A toy robot reads picture cards that a child drops through a slot in its head. This guide leads the card down and holds it in front of the sensors. Datum: the card's lower edge at rest (height 0), its mid-plane, and the middle of its width.

- Card: 54 mm wide, 0.4 mm thick; it must drop in and lift out easily.
- Roof slot: 55.4 x 1.6 mm, about 35 mm up. It runs on down through the ribs named below, where it narrows to 1.2 mm.
- Sensor board: its surface is 2.9 mm ahead of the mid-plane, with eight sensors 1.7 mm high that need a free view of the card's lowest 6 mm. The card must never land on them.
- Both board and guide are fixed by two 2.6 mm screws at ±24.5 mm, height -4.5, into the head's bosses, which end 2 mm behind the mid-plane.
- Two ribs of the head, 1.8 mm thick at the guide, stand at ±15 mm. They back the card from 6.4 mm up, 0.6 mm behind the mid-plane, and above 17 mm they also pass ahead of it.

50,000 a year, in black so that no stray light reaches the sensors.

A deep slot 1 mm wide would need a thin steel blade in the mould, and it would bend. I split the card's way instead. Up to 6 mm only a plate behind the card guides it, and above 7 mm only a plate in front. Each half of the mould then forms one side and draws straight out. The part is moulded in black ABS with 1.5 mm walls. Only the two blocks round the screws are solid, 8.5 x 8 mm and 4 mm thick; they may sink a little, but they are hidden in the head.

The open front at the bottom is just where the sensors look in. They end 0.7 mm short of the card's way. The front plate comes down to just over them, so it carries the card's edge past. The top of the back plate and the tongue under the roof slot have lead-ins that catch the edge.

The roof slot is 0.8 mm longer than the card's way. A card with square corners, dropped at one end of the slot, would land up to 0.4 mm over the top of a plain side wall; dropped askew, it would land on a plain front plate beside the tongue. So the inner top edges of the side walls and of the front plate have a 0.8 mm bevel. The back plate's lead-in runs across the full 54.6 mm, because one that stopped 0.4 mm short of each side wall would miss the card's corners. Both halves of the mould still draw straight out.

The way is 54.6 mm wide, which leaves 0.3 mm on each side of the card. The front plate has two notches of 2.6 mm for the head's ribs, which serve as the missing back wall higher up. Two low bosses space the sensor board, and the same screws hold board and guide.

The part in CadQuery (millimetres):

```python
"""Card guide. The card runs between a back plate below and a front plate above, so that the mould needs no blade.

The card's lower edge rests at z = 90, its mid-plane is y = 29 and the middle of its width x = 0; ahead is -y.
"""

import math
import cadquery as cq

DRAFT = 1
LONG_DRAFT = 0.6  # on the guide's outline
BOSS = 5.6
CLEAR = 2.9
BOARD = 1.6
KEY_Z = 121.5
KEY_H = 5
BUTTON_BOARD_Z = KEY_Z - KEY_H - BOARD
BUTTON_JAW_X, BUTTON_JAW = 15, 8  # the head's two ribs: distance from the middle, and how far they reach below the button board ahead of the card
CARD_W, CARD_GAP, CARD_Y, CARD_LOW = 54, 1, 29, 90
GUIDE_T, GUIDE_TOP, GUIDE_SPLIT = 1.5, 120, 96  # the front plate ends just over the sensors, so that no card lands on them
GUIDE_TONGUE, LEAD_IN = (24, 123.2), 0.8  # width and top of the tongue under the slot
GUIDE_SCREWS = [(x, 85.5) for x in (-24.5, 24.5)]
READER_Y = 26.1


def tan(a):
    return math.tan(math.radians(a))


def slab(us, vs, root, tip, axis="z", draft=DRAFT):
    """A rib or pocket that spans us and vs at the tip and is wider toward the root or mouth."""
    (u0, u1), (v0, v1), length = sorted(us), sorted(vs), abs(tip - root)
    u, v, more = (u0 + u1) / 2, (v0 + v1) / 2, 2 * length * tan(draft)
    if axis == "y":
        plane = cq.Plane(origin=(u, root, v), xDir=(1, 0, 0), normal=(0, tip - root, 0))
    else:
        plane = cq.Plane(origin=(u, v, root), xDir=(1, 0, 0), normal=(0, 0, tip - root))
    return cq.Workplane(plane).rect(u1 - u0 + more, v1 - v0 + more).extrude(length, taper=draft)


def about(middle, size):
    return middle - size / 2, middle + size / 2


half, front, back = CARD_W / 2 + 0.3, CARD_Y - CARD_GAP / 2, CARD_Y + CARD_GAP / 2
low = GUIDE_SCREWS[0][1] - 3.5

guide = (
    slab((-half - GUIDE_T, half + GUIDE_T), (low, GUIDE_TOP), back + GUIDE_T, front - GUIDE_T, "y", LONG_DRAFT)
    .cut(slab((-half, half), (CARD_LOW, GUIDE_SPLIT + 1), front - GUIDE_T, back, "y"))
    .cut(slab((-half + 7, half - 7), (low - 1, CARD_LOW - GUIDE_T), front - GUIDE_T, back, "y"))
    .cut(slab((-half, half), (GUIDE_SPLIT, GUIDE_TOP + 1), back + GUIDE_T, front, "y"))
    # bevels the side walls and the front plate; the tongue fills its own width again
    .cut(slab((-half, half), (front, back + 2 * GUIDE_T), GUIDE_TOP + 0.1, GUIDE_TOP - LEAD_IN, draft=45))
    .union(slab(about(0, GUIDE_TONGUE[0]), (GUIDE_TOP - 1, GUIDE_TONGUE[1]), front, front - GUIDE_T, "y"))
)
for side in (-1, 1):  # the shell's ribs pass here
    guide = guide.cut(
        slab(about(side * BUTTON_JAW_X, 2.6), (BUTTON_BOARD_Z - BUTTON_JAW - 0.6, GUIDE_TOP + 1), back, front - GUIDE_T, "y")
    )

# the tongue's lead-in for the card's edge
guide = guide.cut(slab((1 - half, half - 1), (front, back), GUIDE_TONGUE[1] + 0.1, GUIDE_TONGUE[1] - LEAD_IN, draft=35))

# the back plate's, from wall to wall for the card's corners
wedge = [(y, GUIDE_SPLIT + h) for y, h in ((front, -LEAD_IN), (back, -LEAD_IN), (back + LEAD_IN + 0.1, 0.1), (front, 0.1))]
guide = guide.cut(cq.Workplane("YZ", origin=(-half, 0, 0)).polyline(wedge).close().extrude(2 * half))

boss_h = front - GUIDE_T - READER_Y
bosses = (
    cq.Workplane("XZ", origin=(0, front - GUIDE_T, 0))
    .pushPoints(GUIDE_SCREWS)
    .circle(BOSS / 2 + boss_h * tan(DRAFT))
    .extrude(boss_h, taper=DRAFT)
)
holes = (
    cq.Workplane("XZ", origin=(0, back + GUIDE_T, 0))
    .pushPoints(GUIDE_SCREWS)
    .circle(CLEAR / 2)
    .extrude(back + GUIDE_T - READER_Y)
)
guide = guide.union(bosses).cut(holes)

result = guide
```
